Closing the back of a servo motor, this shield carries the rear bearing and the encoder. From its joint with the housing, rearwards positive, the 28 × 8 mm bearing lies from −6 to +2 mm and must slide, with a shim and a 60 N wave washer taking the next 2.3 mm. The housing bore is 55.92 mm, and its outline is a cross of two 61 × 40 mm bars. Winding joints reach back to −3.7 mm between radii of 20 and 23 mm, and two wires pass behind them at about radius 22.5 mm, back to −1.35 mm. Four M3 tie screws with 5.5 mm heads pass on a 62 mm circle at 31° and every 90°. The encoder's mounting face is at +6.5 mm. It needs M3 threads on a 48 mm circle at 0° and 180°, and on a 60 mm circle at 60° and every 90° for a cover. An M3 earth screw enters from inside at radius 21 mm, 300°. The bearing load is 141 N. Splashes must stay out; 20,000 a year.

I cast it in A380 and turn the spigot, bearing seat and both faces, because the bearing must line up with the housing bore.

The hub is 32 mm across, which leaves 2 mm round the bearing and passes inside the winding joints at radius 20 mm. Its seat is bored to 28.01 mm so that the outer ring can slide. The seat ends 4.3 mm behind the joint, at a ledge 3 mm wide that backs the wave washer.

Between hub and spigot the casting is pocketed down to a 3 mm wall. Ribs 6.5 mm wide stay under the encoder's two screws and the earth screw, where thread depth is needed. The tie screws' heads go into counterbores 4 mm deep, so with 0.5 mm washers they end below the encoder face. A 4 mm spigot centres the shield, with a groove 0.8 mm deep for a 1 mm O-ring.

The model, in CadQuery:

```python
"""Rear shield."""

import cadquery as cq
from math import cos, radians, sin, tan

FRAME, LOBE, LOBE_R, RELIEF_R = 61, 40, 2, 4
CAST_DRAFT = 1
CORE_DRAFT = 2
SEAT_DRAFT = 3
CAST_FILLET = 0.8
STOCK = 0.5  # left on the castings for turning
LEAD_IN = 0.5
M2 = 2
M2_5 = 2.5
M3 = 3
CLEARANCE = {M2: 2.4, M2_5: 2.9, M3: 3.4}
REAR_BEARING = (12, 28, 8, 17.1)  # 6001
SEAT_PLAY = 0.01
REAR_BEARING_X = 83.5
RIB_W, BOSS_W, POCKET_CORNER_R = 2, 6.5, 1.6
TIE_CIRCLE = 62
TIE_ANGLE = 31
TIE_SINK_D = 6
TIE_SINK = 4
REAR_X = 89.5
STATOR_BORE = 55.92
SPIGOT_PLAY = 0.03
GROOVE_W = 1.5
GROOVE_DEPTH = 0.8
GROOVE_FROM_FACE = 1.2
REAR_T = 6.5
REAR_SPIGOT, REAR_HUB_D, REAR_HUB_H, REAR_WALL, REAR_HOLE_D = 4, 32, 6.5, 3, 22
REAR_POCKET = (33.6, 52)  # its ribs end level with the joint face, clear of coils, joints and earth screw
EARTH_R, EARTH_ANGLE = 21, 300
SHIM_T = 0.3
WAVE_FITTED = 2
WING_CIRCLE = 48
COVER_CIRCLE = 60
COVER_ANGLE = 60


def polar(radius, angle):
    return radius * cos(radians(angle)), radius * sin(radians(angle))


def half_section(points):
    """An outline of (diameter, z) points, to be revolved about z."""
    return cq.Workplane("XZ").polyline([(d / 2, z) for d, z in points]).close()


def frame_section():
    """The cross-shaped section."""
    return (
        cq.Sketch()
        .rect(FRAME, LOBE)
        .rect(LOBE, FRAME)
        .clean()
        .vertices("not (<X or >X or <Y or >Y)")
        .fillet(RELIEF_R)
        .reset()
        .vertices("<X or >X or <Y or >Y")
        .fillet(LOBE_R)
        .reset()
    )


def shield_pockets(mouth, floor, inner, outer, ribs):
    """The pockets of a shield between hub and spigot, parted by ribs of (angle, width)."""
    section = cq.Sketch().circle(outer / 2).circle(inner / 2, mode="s")
    for angle, width in ribs:
        section = section.push([polar(outer / 2, angle)]).rect(outer, width, angle, mode="s").reset()
    section = section.vertices().fillet(POCKET_CORNER_R).reset()
    return (
        cq.Workplane("XY", origin=(0, 0, mouth))
        .placeSketch(section)
        .extrude(floor - mouth, taper=CORE_DRAFT)
        .faces(">Z")
        .edges()
        .fillet(CAST_FILLET)
    )


def drafted_pin(d, z0, z1, draft):
    """A core pin of diameter d at z0 that narrows toward z1."""
    return half_section([(0, z0), (d, z0), (d - 2 * abs(z1 - z0) * tan(radians(draft)), z1), (0, z1)]).revolve()


def die_core(d, mouth, floor):
    """The core of a round seat in a die casting."""
    return drafted_pin(d, mouth, floor, SEAT_DRAFT).edges(cq.selectors.RadiusNthSelector(0)).fillet(CAST_FILLET)


REAR_SPIGOT_D = STATOR_BORE - SPIGOT_PLAY
REAR_SEAT_D = REAR_BEARING[1] + SEAT_PLAY
REAR_GROOVE_Z = -GROOVE_FROM_FACE - GROOVE_W
REAR_SEAT_Z = REAR_BEARING_X + REAR_BEARING[2] + SHIM_T + WAVE_FITTED - REAR_X
OUTSIDE = 2 * FRAME


def rear_shield_casting():
    """As it leaves the die; z = 0 is the face that meets the housing."""
    spigot_end, hub_end = -REAR_SPIGOT - STOCK, -REAR_HUB_H - STOCK
    casting = (
        cq.Workplane("XY", origin=(0, 0, -STOCK))
        .placeSketch(frame_section())
        .extrude(REAR_T + 2 * STOCK, taper=CAST_DRAFT)
        .union(drafted_pin(STATOR_BORE + 2.5 * STOCK, 0, spigot_end, CORE_DRAFT))
        .edges(cq.selectors.RadiusNthSelector(-1))
        .fillet(CAST_FILLET)
        .union(drafted_pin(REAR_HUB_D + 2 * STOCK, spigot_end, hub_end, CORE_DRAFT))
        .cut(die_core(REAR_BEARING[1] - STOCK, hub_end, REAR_SEAT_Z - STOCK))
        .cut(drafted_pin(REAR_HOLE_D - STOCK, REAR_SEAT_Z - STOCK, REAR_T + STOCK, SEAT_DRAFT))
    )
    # ring-shaped room between hub and spigot, and pockets behind it; the wide ribs carry the encoder's two screws and the earth screw
    (inner, outer), lean = REAR_POCKET, -2 * spigot_end * tan(radians(CORE_DRAFT))
    room = half_section([(inner, spigot_end), (outer, spigot_end), (outer - lean, 0), (inner + lean, 0)]).revolve()
    ribs = [(a, BOSS_W if a in (0, 180, EARTH_ANGLE) else RIB_W) for a in range(0, 360, 60)]
    return casting.cut(room).cut(shield_pockets(0, REAR_T - REAR_WALL, inner + lean, outer - lean, ribs))


shield = rear_shield_casting()

# hub end, spigot, O-ring groove and joint face
spigot, root = REAR_SPIGOT_D, STATOR_BORE - 2 * GROOVE_DEPTH
shield = shield.cut(
    half_section([(0, -REAR_HUB_H), (REAR_HUB_D, -REAR_HUB_H), (REAR_HUB_D, -REAR_SPIGOT), (spigot - 2 * LEAD_IN, -REAR_SPIGOT),
                  (spigot, -REAR_SPIGOT + LEAD_IN), (spigot, REAR_GROOVE_Z), (root, REAR_GROOVE_Z), (root, REAR_GROOVE_Z + GROOVE_W),
                  (spigot, REAR_GROOVE_Z + GROOVE_W), (spigot, 0), (OUTSIDE, 0), (OUTSIDE, -2 * REAR_HUB_H), (0, -2 * REAR_HUB_H)]).revolve()
)

# bearing seat, shaft hole and encoder face
seat = REAR_SEAT_D
shield = shield.cut(
    half_section([(0, -REAR_HUB_H), (seat + 2 * LEAD_IN, -REAR_HUB_H), (seat, -REAR_HUB_H + LEAD_IN), (seat, REAR_SEAT_Z), (REAR_HOLE_D, REAR_SEAT_Z),
                  (REAR_HOLE_D, REAR_T), (OUTSIDE, REAR_T), (OUTSIDE, 2 * REAR_T), (0, 2 * REAR_T)]).revolve()
)

shield = (
    shield.copyWorkplane(cq.Workplane("XY", origin=(0, 0, REAR_T)))
    .polarArray(TIE_CIRCLE / 2, TIE_ANGLE, 360, 4)
    .cboreHole(CLEARANCE[M3], TIE_SINK_D, TIE_SINK, REAR_T)
    .polarArray(COVER_CIRCLE / 2, COVER_ANGLE, 360, 4)
    .hole(M3, REAR_T)
    .polarArray(WING_CIRCLE / 2, 0, 360, 2)
    .hole(M3, REAR_T)
    .pushPoints([polar(EARTH_R, EARTH_ANGLE)])
    .hole(M3, REAR_T)
)

result = shield
```
